This part closes a robot base from below and carries what connects the robot. It must come off as one unit with everything on it.

Datum: turning axis, x forward, table at z = 0.
- Base: sealing face at z = 9 round an opening of radius 62, with a box ±38.5 wide back to x = −98. The recess below it has radius 77 and a box ±58 wide back to x = −111.
- Eleven M4 threads: radius 69.5 at 0, ±45, ±90 and ±130°; (−75, ±46); (−105.5, ±28).
- Foam gasket, squeezed from 1.5 to 1.0 mm.
- Connector at (−6, 0): body 26 × 72 passes down, M3 threads on 22 × 86.
- Circuit board on M3 screws, 26 × 52 about (35, 0).
- Two M8×0.75 air unions at (28, ±44).
- M4 earth screw at (−38, −34), on bare metal.
- IP67; no screw may open a leak path. 3,000 a year.

Board, air unions and earth screw all need more thread than a thin plate has, and a hole right through would leak. A die casting in A380 gives a 4 mm plate with bosses where they are needed.

The board's bosses are 5 mm high. With the plate that makes 9 mm of metal, enough for M3 threads 5.5 mm deep that stay blind. The earth boss is cast 8.5 mm high and faced to 8, which gives a bare contact face and room for a blind M4 thread 7.5 mm deep. The air unions do go through, and seal on their own rings.

Round each of the eleven screw holes a foot, 7 mm across and 1 mm high, sets the gasket's squeeze. The plate's underside lies at z = 4, so the button heads stay clear of the table. Its round part has radius 74.8, which leaves 2.2 mm in the recess.

The model, in CadQuery:

```python
"""Floor plate. Here z = 0 is the plate's upper face, 8 mm above the table."""

import math
import cadquery as cq

DRAFT = 1.5
GASKET = 1
PITCH = {3: 0.5, 4: 0.7, 5: 0.8, 8: 0.75, 10: 1, 12: 1}  # from M8 on: the fine threads of fittings and connectors
CLEARANCE = {3: 3.4, 4: 4.5, 5: 5.5}
CAP_HEAD = {3: (5.5, 2.5), 4: (7, 3), 5: (8.5, 4)}  # ISO 4762: head and key
EARTH_SCREW = (4, 8)
EARTH_DEPTH = 7.5


def polar(radius, angle, centre=(0, 0)):
    return centre[0] + radius * math.cos(math.radians(angle)), centre[1] + radius * math.sin(math.radians(angle))


def corners(length, width, centre=(0, 0)):
    return [(centre[0] + i * length / 2, centre[1] + j * width / 2) for i, j in ((1, 1), (-1, 1), (-1, -1), (1, -1))]


FLOOR_PLATE = (74.8, 52, -110)
FLOOR_THICK = 4
FLOOR_BOSS = 5
FLOOR_SCREWS = [*(polar(69.5, a) for a in (0, 45, 90, 130, -130, -90, -45)), (-75, 46), (-75, -46), (-105.5, 28), (-105.5, -28)]
EARTH_SPOT = (-38, -34)
EARTH_BOSS = 8
FACING = 0.5
INLET_AT = (-6, 0)
INLET_SCREWS = (22, 86)
INLET_CUTOUT = (26.6, 72.6)
AIR_INLETS = [(28, 44), (28, -44)]
BOARD_AT = (35, 0)
BOARD_SCREWS = (26, 52)
RECESS_DRAFT = 3


def core_drill(size, depth):
    """Diameter and depth of the drill that goes before a tap."""
    return size - PITCH[size], depth + 2 * PITCH[size]


def tapped_hole(size, depth):
    r = size / 2
    d, deep = core_drill(size, depth)
    profile = [(0, 0), (r, 0), (r, -depth), (d / 2, -depth), (d / 2, -deep), (0, -deep - 0.18 * d)]
    return cq.Workplane("XZ").polyline(profile).close().revolve(360, (0, 0), (0, 1))


def keyhole(radius, half, back):
    """The outline of the opening under the base, and of its plate."""
    r = 8
    angle = 180 - math.degrees(math.asin((half + r) / (radius + r)))
    neck = polar(radius + r, angle)[0]
    x, y = polar(radius, angle)
    return (
        cq.Workplane("XY")
        .moveTo(back + r, half)
        .lineTo(neck, half)
        .tangentArcPoint((x, y), relative=False)
        .threePointArc((radius, 0), (x, -y))
        .tangentArcPoint((neck, -half), relative=False)
        .lineTo(back + r, -half)
        .tangentArcPoint((back, -half + r), relative=False)
        .lineTo(back, half - r)
        .tangentArcPoint((back + r, half), relative=False)
        .close()
    )


FLOOR_BOSSES = {"board": 6.4, "earth": 9, "air": 14}
BOSS_SPOTS = {"board": corners(*BOARD_SCREWS, BOARD_AT), "earth": [EARTH_SPOT], "air": AIR_INLETS}


def inlet_openings():
    length, width = INLET_CUTOUT
    cutout = (
        cq.Workplane("XY", origin=(*INLET_AT, 0))
        .rect(length - 2 * 3, width - 2 * 3)
        .offset2D(3)
        .extrude(-FLOOR_THICK, taper=-DRAFT)
    )
    screws = (
        cq.Workplane("XY", origin=(*INLET_AT, 0))
        .rarray(*INLET_SCREWS, 2, 2)
        .circle(CLEARANCE[3] / 2)
        .extrude(-FLOOR_THICK, taper=-DRAFT)
    )
    return cutout.union(screws)


def floor_casting():
    """The plate lies under z = 0. Its bosses keep the screw holes blind, and a foot at each screw sets the gasket's squeeze."""
    screw_holes = (
        cq.Workplane("XY")
        .pushPoints(FLOOR_SCREWS)
        .circle(CLEARANCE[4] / 2)
        .extrude(-FLOOR_THICK, taper=-DRAFT)
    )
    feet = (
        cq.Workplane("XY")
        .pushPoints(FLOOR_SCREWS)
        .circle(CAP_HEAD[4][0] / 2)
        .circle(CLEARANCE[4] / 2)
        .extrude(GASKET)
    )
    casting = (
        keyhole(*FLOOR_PLATE)
        .extrude(-FLOOR_THICK, taper=DRAFT)
        .cut(screw_holes)
        .cut(inlet_openings())
        .union(feet)
    )
    for name, d in FLOOR_BOSSES.items():
        high = EARTH_BOSS + FACING if name == "earth" else FLOOR_BOSS
        bosses = (
            cq.Workplane("XY")
            .pushPoints(BOSS_SPOTS[name])
            .circle(d / 2 + high * math.tan(math.radians(RECESS_DRAFT)))
            .extrude(high, taper=RECESS_DRAFT)
        )
        casting = casting.union(bosses)
    return casting


earth_face = (
    cq.Workplane("XY", origin=(*EARTH_SPOT, EARTH_BOSS))
    .circle(FLOOR_BOSSES["earth"] / 2 + 1)
    .extrude(FACING)
)
air_threads = (
    cq.Workplane("XY", origin=(0, 0, FLOOR_BOSS))
    .pushPoints(AIR_INLETS)
    .circle(8 / 2)
    .extrude(-(FLOOR_BOSS + FLOOR_THICK))
)

part = (
    floor_casting()
    .cut(earth_face)
    .cut(air_threads)
    .cut(tapped_hole(EARTH_SCREW[0], EARTH_DEPTH).translate((*EARTH_SPOT, EARTH_BOSS)))
)
for x, y in BOSS_SPOTS["board"]:
    part = part.cut(tapped_hole(3, 5.5).translate((x, y, FLOOR_BOSS)))

result = part
```
